Top closure for a sight tube on an oil gauge. Take the tube's upper end face as datum.

The tube is threaded M16 x 0.75 outside, for 7.8 mm down from the datum. Inside it a PTFE washer, 12.4 mm across with an 8 mm hole, is to be pushed down flush with the datum and no further: that sets the squeeze on a glass below. Fitters use a spanner and about 1.5 Nm.

The gauge breathes through this part, by way of the washer's hole. Give the air at least 1.5 mm² all the way. Dust and drips fall from above, so a hood will be pressed on top. It is 17 mm outside, with a bore 13 mm across and 3.5 mm deep, and it closes everything that it sits on; the way out past it is yours to make. Cap and hood may rise 15 mm above the datum. Hot oil vapour to 121 °C. Quantity: 2,000 a year.

The socket's floor does two jobs at once: it pushes the washer, and it stops on the tube's end. So the spanner can't overload the glass. A 16.1 mm relief, 1.3 mm wide, lets the thread run out cleanly before that floor.

I make it from 18 mm hex bar in free-cutting brass. That leaves only 0.95 mm at the flats beside the relief, but 1.5 Nm pulls with about 470 N on 77 mm², or 6 MPa.

Air rises through a 5 mm bore. On top is a knurled spigot, 13 mm across and 2.5 mm high, so the hood's deeper bore leaves 1 mm of room above it. A slot 2.5 mm wide is milled 1 mm into the spigot's side and 1 mm into the shoulder below, and leads the air down and out under the hood's rim. With its rounded inner end its least section is about 1.7 mm². Drips would have to run uphill to get in. With the hood on, it rises 11.5 mm.

CAD program (FreeCAD, mm):

```python
"""Vent cap. z runs up from the socket's mouth; the datum, the tube's end face, is at z = 8."""

import math
import FreeCAD as App
import Part
from FreeCAD import Vector

BREAK = 0.3  # edge break and lead-in
PRESS = 0.02  # the spigot is knurled for its press fit, and drawn at its size before knurling
M16_D, M16_PITCH = 16, 0.75  # the tube's thread
VENT_AF = 18
VENT_CORNERS = 20
VENT_HEX = 9.5
CROWN_D = 17
CROWN_H = 5.5
VENT_SOCKET, VENT_RELIEF_D, VENT_RELIEF, VENT_BORE = 8, 16.1, 1.3, 5
SPIGOT_D, SPIGOT_H, VENT_W, VENT_H = 13, 2.5, 2.5, 1
SEAM = VENT_HEX + CROWN_H
TOP = SEAM + SPIGOT_H


def half_section(*corners):
    """The profile that is revolved about z, from corners (diameter, z)."""
    points = [Vector(0, d / 2, z) for d, z in corners]
    return Part.Face(Part.makePolygon(points + points[:1]))


bevel = (VENT_CORNERS - CROWN_D) / 2
spigot_d = SPIGOT_D + PRESS
envelope = half_section(
    (0, 0),
    (CROWN_D, 0),
    (VENT_CORNERS, bevel),
    (VENT_CORNERS, VENT_HEX - bevel / 3),
    (CROWN_D, VENT_HEX),
    (CROWN_D, SEAM - BREAK / 2),
    (CROWN_D - BREAK, SEAM),
    (spigot_d, SEAM),
    (spigot_d, TOP - BREAK),
    (spigot_d - 2 * BREAK, TOP),
    (0, TOP),
).revolve(Vector(0, 0, 0), Vector(0, 0, 1), 360)

# The crown and spigot lie within the flats, so the hexagon can run the full height
corner_r = VENT_AF / 2 / math.cos(math.pi / 6)
corners = [
    Vector(corner_r * math.cos(i * math.pi / 3), corner_r * math.sin(i * math.pi / 3), 0)
    for i in range(6)
]
hexagon = Part.Face(Part.makePolygon(corners + corners[:1])).extrude(Vector(0, 0, TOP))
cap = envelope.common(hexagon)

# The socket's floor presses the washer and stops on the tube's end, so the glass can't be crushed
socket = half_section(
    (0, 0),
    (VENT_RELIEF_D, 0),
    (VENT_RELIEF_D, M16_PITCH),  # clears the run-out of the tube's thread
    (M16_D, M16_PITCH),
    (M16_D, VENT_SOCKET - VENT_RELIEF),
    (VENT_RELIEF_D, VENT_SOCKET - VENT_RELIEF),
    (VENT_RELIEF_D, VENT_SOCKET),
    (VENT_BORE, VENT_SOCKET),
    (VENT_BORE, TOP),
    (0, TOP),
).revolve(Vector(0, 0, 0), Vector(0, 0, 1), 360)

# Vent slot down the back of the spigot and out under the hood's rim
r = VENT_W / 2
y = SPIGOT_D / 2 - VENT_H + r
z = SEAM - VENT_H
slot_end = Part.Arc(Vector(-r, y, z), Vector(0, y - r, z), Vector(r, y, z)).toShape()
slot_sides = Part.makePolygon([
    Vector(r, y, z),
    Vector(r, CROWN_D, z),
    Vector(-r, CROWN_D, z),
    Vector(-r, y, z),
])
vent = Part.Face(Part.Wire([slot_end] + slot_sides.Edges)).extrude(Vector(0, 0, VENT_H + SPIGOT_H))

result = cap.cut(socket).cut(vent)
Part.show(result)
```
